We need the body of a worm slew drive, 500 a year, for outdoor use. Heights count from its mounting face, x and y from the slewing centre.

- Fixed bearing ring: 525 bore, 632 outside, seated at 30. M20 base bolts reach it from below, every 10° on a 565 circle except at −y; four M12 screws at 45° to the axes hold it down.
- Toothed ring: 742 across, heights 42 to 85, both edges bevelled 5, lowered in from above.
- Rim seal: pressed into a 765 bore, 116 to 126.5. The turntable sweeps past at 130.
- Worm: along x at y −404, height 65, 98 across. It goes in endwise.
- Worm bearings: 105 outside, x ±155 to ±220. Caps close the ends at ±228, each with four M20 on 104 × 86. Each cap's spigot has a notch at −y, out to ±227, that leads grease from the housing into the outer bearing from behind.

Either cap can pull outward with 434 kN. Mesh and bearings need M10 × 1 grease points, and the gear room two M10 × 1 relief valves.

The 434 kN pull decides the material. I estimate 280 MPa at the lip of the opening between worm tube and gear room, and up to 345 MPa at its sill's corners. Grey iron would break there; GJS-600 yields at about 370, a thin margin to be tested.

A round pan with a tangential tube and a cored window suits sand casting. The parting lies on the worm's axis, so pan and bosses taper 1.2° both ways from it. The pan's wall is about 25 mm. Its floor is 15 mm on the far side and 36 mm beside the worm, less 7 mm in a 6 mm wide band round the ring's seat, and the window's sill rises toward the bosses to lead the thrust into that floor.

The tube is bored 100 mm between the bearing seats, which passes the 98 mm worm, and 105 mm at the seats. Pad, rim and boss ends carry 5 mm of stock for facing. The rim stops at 128, clear of the turntable.

The part in build123d (millimetres):

```python
"""Housing."""

from math import cos, radians, sin, tan
from build123d import *

BORE_R = 262.5
FLOOR_Z = 30
EDGE = 1  # chamfer of machined edges
CENTRES = 404
WORM_Z = 65
WORM_Y = -CENTRES
RACE_R = 317.5
RING_GAP = 3
BOLTS = 36
BOLT_D = 20
BOLT_STEP = 360 / BOLTS
BASE_CIRCLE_R = 282.5
INNER_R = RACE_R - RING_GAP / 2
BORE_EDGE = 1.5
RING_SCREW_D = 12
RING_SCREW_ANGLES = (45, 135, 225, 315)
PLUG_ANGLE = 270
BASE_BOLT_ANGLES = [PLUG_ANGLE + k * BOLT_STEP for k in range(1, BOLTS)]  # none at -y, where the fixed ring has its ball-loading plug
RIM_Z, RIM_R, RIM_LEDGE, SEAL_BORE_R, SEAL_SEAT_Z = 128, 398.5, 3, 382.5, 116
PAN_R, PAN_CORNER, DRAFT = 401.5, 14, 1.2  # widest at the parting, the height of the worm's axis
PAN_IN_R, PAN_IN_CORNER, PAN_UNDER_Z, PAN_FLOOR_Z = 376, 12, 24, 39
SOLE_Z, SOLE_Y, SOLE_BLEND = 3, -220, 200  # the floor thickens toward the tube, for the worm's thrust
CAST_STOCK, CAST_FILLET = 5, 3
PAD_R = 315
PILOT_DEPTH, PILOT_WIDTH, PILOT_PLAY = 2, 6, 0.3  # locates the inner ring, which is shifted in this play to set the backlash
FLOOR_IN_R = INNER_R + PILOT_WIDTH + PAN_FLOOR_Z - FLOOR_Z - PILOT_DEPTH
SEAT_ORING, SEAT_CORD, SEAT_GROOVE_WIDTH, SEAT_GROOVE_DEPTH = 600, 4, 5.4, 3  # shuts the gear room off from the bolt holes
SEAT_GROOVE = (*[(SEAT_ORING + SEAT_CORD + way * SEAT_GROOVE_WIDTH) / 2 for way in (-1, 1)], FLOOR_Z - SEAT_GROOVE_DEPTH, FLOOR_Z)
BOSS_START, BOSS_END, BOSS_WIDTH, BOSS_HEIGHT, BOSS_CHAMFER, BOSS_ROUND = 169, 228, 140, 120, 9, 4
TUBE_R, TUBE_Y, TUBE_BLEND, BOSS_FLARE = 60.5, -408, 16, 3
WAIST_D, WAIST_END = 100, 152  # between the bearings' seats the tube lets the worm pass with an inner cone on it
WINDOW_LENGTH, WINDOW_TOP, WINDOW_CORNER = 292, 105, 24  # cored
SILL_LENGTH, SILL_END_Z, SILL_BLEND = 120, 56, 200  # the window's sill rises toward the bosses, and leads their thrust into the floor
BOSS_NIPPLE_X, BOSS_NIPPLE_SPOT = 193, 3
BEARING_D = 105
CHANNEL_D = 6
CHANNEL_END = 225.5
CAP_SCREW_D = 20
CAP_SCREW_THREAD = 39
CAP_SCREW_DRILLED = 45
CAP_SCREW_GRID = (104, 86)
NIPPLE_D = 10
NIPPLE_PITCH = 1
NIPPLE_HEX = 3.5
NIPPLE_TAPPED, NIPPLE_DRILLED, NIPPLE_SPOT_D, NIPPLE_SPOT, PASSAGE_D = 7, 10, 18, 1.5, 5
VALVE_ANGLES, VALVE_Z = (210, 330), 54
SCREWS = {6: (1, 10, 5, 6.6, 11), 10: (1.5, 16, 8, 11, 18), 12: (1.75, 18, 10, 13.5, 20), 16: (2, 24, 14, 17.5, 26),
          20: (2.5, 30, 17, 22, 33)}
POINT = 1 / tan(radians(118 / 2))  # length of a drill's point, by its radius
UPWARD = (Align.CENTER, Align.CENTER, Align.MIN)


def polar(r, angle, z=0):
    return (r * cos(radians(angle)), r * sin(radians(angle)), z)


def outline(corners, plane=Plane.XZ):
    """A closed sketch through corners (u, v), or (u, v, radius) where one is rounded."""
    with BuildSketch(plane) as sketch:
        with BuildLine():
            Polyline([c[:2] for c in corners], close=True)
        make_face()
        for u, v, radius in (c for c in corners if len(c) == 3):
            fillet(sketch.vertices().sort_by_distance((u, v, 0))[0], radius)
    return sketch.sketch


def band(r0, r1, z0, z1):
    """The section of a square groove or ring."""
    return outline([(r0, z0), (r1, z0), (r1, z1), (r0, z1)])


def tapped_hole(d, thread, drilled, sink=None):
    """A blind tapped hole from z = 0 down, with its countersink and the drill's point."""
    r, core, mouth = d / 2, round(d - SCREWS[d][0], 1) / 2, (sink or d + EDGE) / 2
    with BuildPart() as hole:
        revolve(outline([(0, 0), (mouth, 0), (r, r - mouth), (r, -thread), (core, -thread), (core, -drilled),
                         (0, -drilled - core * POINT)]), Axis.Z)
    return hole.part


def grease_port(depth, passage=PASSAGE_D):
    """A nipple's spot face at z = 0, its thread, and the passage behind it."""
    r, core, spot, way = NIPPLE_D / 2, (NIPPLE_D - NIPPLE_PITCH) / 2, NIPPLE_SPOT_D / 2, passage / 2
    with BuildPart() as port:
        revolve(outline([(0, NIPPLE_HEX), (spot, NIPPLE_HEX), (spot, 0), (r, 0), (r, -NIPPLE_TAPPED), (core, -NIPPLE_TAPPED),
                         (core, -NIPPLE_DRILLED), (0, -NIPPLE_DRILLED - core * POINT)]), Axis.Z)
        revolve(outline([(0, 0), (way, 0), (way, -depth), (0, -depth - way * POINT)]), Axis.Z)
    return port.part


def boss_corners():
    """The outline of the worm tube's ends and of the caps on them; the sides lean in from the parting."""
    half, top = BOSS_WIDTH / 2, BOSS_HEIGHT / 2
    side = half - (top - BOSS_CHAMFER) * tan(radians(DRAFT))
    upper = [(half, 0), (side, top - BOSS_CHAMFER, BOSS_ROUND), (side - BOSS_CHAMFER, top, BOSS_ROUND),
             (BOSS_CHAMFER - side, top, BOSS_ROUND), (-side, top - BOSS_CHAMFER, BOSS_ROUND)]
    return upper + [(-c[0], -c[1], *c[2:]) for c in upper]


def on_worm(x):
    """A place on the worm's axis, with z pointing to the nearer end and x level."""
    way = -1 if x < 0 else 1
    return Plane((x, WORM_Y, WORM_Z), x_dir=(0, way, 0), z_dir=(way, 0, 0)).location


def facing_centre(r, angle, z):
    """A place on a bore, with z pointing to the slewing axis."""
    return Plane(polar(r, angle, z), x_dir=polar(1, angle + 90), z_dir=polar(-1, angle)).location


def facing_front(x, y):
    return Plane((x, y, WORM_Z), x_dir=(0, 0, -1), z_dir=(0, -1, 0)).location


BOSS_NIPPLE_Y = WORM_Y - BOSS_WIDTH / 2 + BOSS_NIPPLE_SPOT
TUBE_NIPPLES = [facing_front(-BOSS_NIPPLE_X, BOSS_NIPPLE_Y), facing_front(0, TUBE_Y - TUBE_R + NIPPLE_SPOT), facing_front(BOSS_NIPPLE_X, BOSS_NIPPLE_Y)]
VALVE_PLACES = [facing_centre(PAN_R - 2 * EDGE, a, VALVE_Z) * Rot(180, 0, 0) for a in VALVE_ANGLES]
TUBE_PORT_DEPTH, VALVE_PORT_DEPTH = (BOSS_WIDTH - WAIST_D) / 2, PAN_R - PAN_IN_R + EDGE


def pan_body():
    """The round pan on its mounting pad; its underside slopes down to a sole on the worm's side."""
    lean, top, reach = tan(radians(DRAFT)), RIM_Z + CAST_STOCK, PAN_R + EDGE
    with BuildPart() as pan:
        revolve(outline([(0, SOLE_Z), (PAN_R - (WORM_Z - SOLE_Z) * lean, SOLE_Z), (PAN_R, WORM_Z), (PAN_R - (top - WORM_Z) * lean, top), (0, top)],
                        Plane.YZ), Axis.Z)
        extrude(outline([(-reach, 0), (-reach, SOLE_Z), (SOLE_Y, SOLE_Z, SOLE_BLEND), (0, PAN_UNDER_Z, SOLE_BLEND), (reach, PAN_UNDER_Z), (reach, 0)],
                        Plane.YZ), reach, both=True, mode=Mode.SUBTRACT)
        fillet(pan.edges().filter_by(GeomType.LINE, reverse=True).filter_by_position(Axis.Z, 0, FLOOR_Z), PAN_CORNER)
        revolve(outline([(0, -CAST_STOCK), (PAD_R, -CAST_STOCK), (PAD_R + EDGE, FLOOR_Z), (0, FLOOR_Z)], Plane.YZ), Axis.Z)
        fillet(pan.edges(Select.NEW), CAST_FILLET)
    return pan.part


def housing_body():
    """The casting's outside, with stock on the pad, the rim and the tube's ends."""
    pan, parting = pan_body(), Plane.XY.offset(WORM_Z)
    with BuildPart() as body:
        # Worm tube: a square bar, whose front is round between the two bosses, alike above and below the parting
        extrude(outline(boss_corners(), Plane(on_worm(0))), BOSS_END + CAST_STOCK, both=True)
        split(bisect_by=parting)
        flare = BOSS_START + TUBE_R * tan(radians(BOSS_FLARE))
        waist = outline([(-BOSS_START, TUBE_R, TUBE_BLEND), (BOSS_START, TUBE_R, TUBE_BLEND), (flare, 2 * TUBE_R), (-flare, 2 * TUBE_R)],
                        Plane((0, TUBE_Y, WORM_Z), x_dir=(1, 0, 0), z_dir=(0, -1, 0)))
        revolve(waist, Axis((0, TUBE_Y, WORM_Z), (1, 0, 0)), 180, mode=Mode.SUBTRACT)
        fillet(body.edges(Select.NEW).filter_by_position(Axis.Z, WORM_Z + EDGE, RIM_Z), CAST_FILLET)
        mirror(about=parting)
        add(pan)
        fillet(body.edges(Select.NEW), CAST_FILLET)
    return body.part


def window():
    """The cored opening from the tube into the gear room."""
    side = [(SILL_LENGTH / 2, PAN_FLOOR_Z + EDGE, SILL_BLEND), (WINDOW_LENGTH / 2, SILL_END_Z, WINDOW_CORNER), (WINDOW_LENGTH / 2, WINDOW_TOP, WINDOW_CORNER)]
    with BuildPart() as room:
        extrude(outline(side + [(-x, *rest) for x, *rest in reversed(side)], Plane.XZ.offset(CENTRES)), BOSS_WIDTH / 2, dir=(0, 1, 0))
    return room.part


lean = tan(radians(DRAFT))
tube_top, pilot_r = WORM_Z + BOSS_HEIGHT / 2, INNER_R + PILOT_PLAY / 2
seat = [(0, BOSS_END), ((BEARING_D + EDGE) / 2, BOSS_END), (BEARING_D / 2, BOSS_END - EDGE / 2), (BEARING_D / 2, WAIST_END), (WAIST_D / 2, WAIST_END)]
with BuildPart() as tube_bore:
    revolve(outline(seat + [(r, -z) for r, z in reversed(seat)], Plane.YZ), Axis.Z)
with BuildPart() as channel:
    r, length = CHANNEL_D / 2, CHANNEL_END - CHANNEL_D / 2 - BOSS_NIPPLE_X
    Cylinder(r, length, align=UPWARD)
    with Locations((0, 0, length)):
        Sphere(r)
with BuildPart() as housing:
    add(housing_body())
    # Pad, rim and tube ends are faced
    revolve(band(0, PAN_R, -CAST_STOCK, 0), Axis.Z, mode=Mode.SUBTRACT)
    revolve(band(0, PAN_R, RIM_Z, RIM_Z + CAST_STOCK), Axis.Z, mode=Mode.SUBTRACT)
    with Locations(on_worm(-BOSS_END), on_worm(BOSS_END)):
        Box(BOSS_WIDTH + EDGE, BOSS_HEIGHT + EDGE, CAST_STOCK, align=UPWARD, mode=Mode.SUBTRACT)
    # Bore and gear room, with the ring's seat and pilot below and the seal's seat above
    revolve(outline([(0, 0), (BORE_R + EDGE, 0), (BORE_R, EDGE), (BORE_R, FLOOR_Z - EDGE / 2),
                     (BORE_R + EDGE / 2, FLOOR_Z), (pilot_r, FLOOR_Z), (pilot_r, FLOOR_Z + PILOT_DEPTH),
                     (INNER_R + PILOT_WIDTH, FLOOR_Z + PILOT_DEPTH), (FLOOR_IN_R, PAN_FLOOR_Z),
                     (PAN_IN_R - (SEAL_SEAT_Z - PAN_FLOOR_Z) * lean, PAN_FLOOR_Z, PAN_IN_CORNER), (PAN_IN_R, SEAL_SEAT_Z), (SEAL_BORE_R, SEAL_SEAT_Z),
                     (SEAL_BORE_R, RIM_Z - BORE_EDGE), (SEAL_BORE_R + BORE_EDGE, RIM_Z), (0, RIM_Z)]), Axis.Z, mode=Mode.SUBTRACT)
    revolve(band(*SEAT_GROOVE), Axis.Z, mode=Mode.SUBTRACT)
    # The rim is turned, which leaves a narrow ledge on the tube
    revolve(outline([(RIM_R - EDGE / 2, RIM_Z), (RIM_R, RIM_Z - EDGE / 2), (RIM_R, tube_top - EDGE), (RIM_R + RIM_LEDGE, tube_top - EDGE),
                     (RIM_R + 2 * RIM_LEDGE, RIM_Z)]), Axis.Z, mode=Mode.SUBTRACT)
    # The tube's waist, and a seat for the bearings at each end
    add(window(), mode=Mode.SUBTRACT)
    with Locations(on_worm(0)):
        add(tube_bore.part, mode=Mode.SUBTRACT)
    with Locations(on_worm(-BOSS_END), on_worm(BOSS_END)):
        with GridLocations(*CAP_SCREW_GRID, 2, 2):
            add(tapped_hole(CAP_SCREW_D, CAP_SCREW_THREAD, CAP_SCREW_DRILLED), mode=Mode.SUBTRACT)
    with Locations(TUBE_NIPPLES):
        add(grease_port(TUBE_PORT_DEPTH, NIPPLE_D - NIPPLE_PITCH), mode=Mode.SUBTRACT)
    with Locations([Pos(0, -BEARING_D / 2) * on_worm(end * BOSS_NIPPLE_X) for end in (1, -1)]):
        add(channel.part, mode=Mode.SUBTRACT)
    with Locations(VALVE_PLACES):
        add(grease_port(VALVE_PORT_DEPTH, NIPPLE_D - NIPPLE_PITCH), mode=Mode.SUBTRACT)
    # Holes through the floor: mounting bolts, and threads for the ring screws
    with BuildSketch():
        with Locations([polar(BASE_CIRCLE_R, a) for a in BASE_BOLT_ANGLES]):
            Circle(SCREWS[BOLT_D][3] / 2)
        with Locations([polar(BASE_CIRCLE_R, a) for a in RING_SCREW_ANGLES]):
            Circle(RING_SCREW_D / 2)
    extrude(amount=FLOOR_Z, mode=Mode.SUBTRACT)

result = housing.part
```
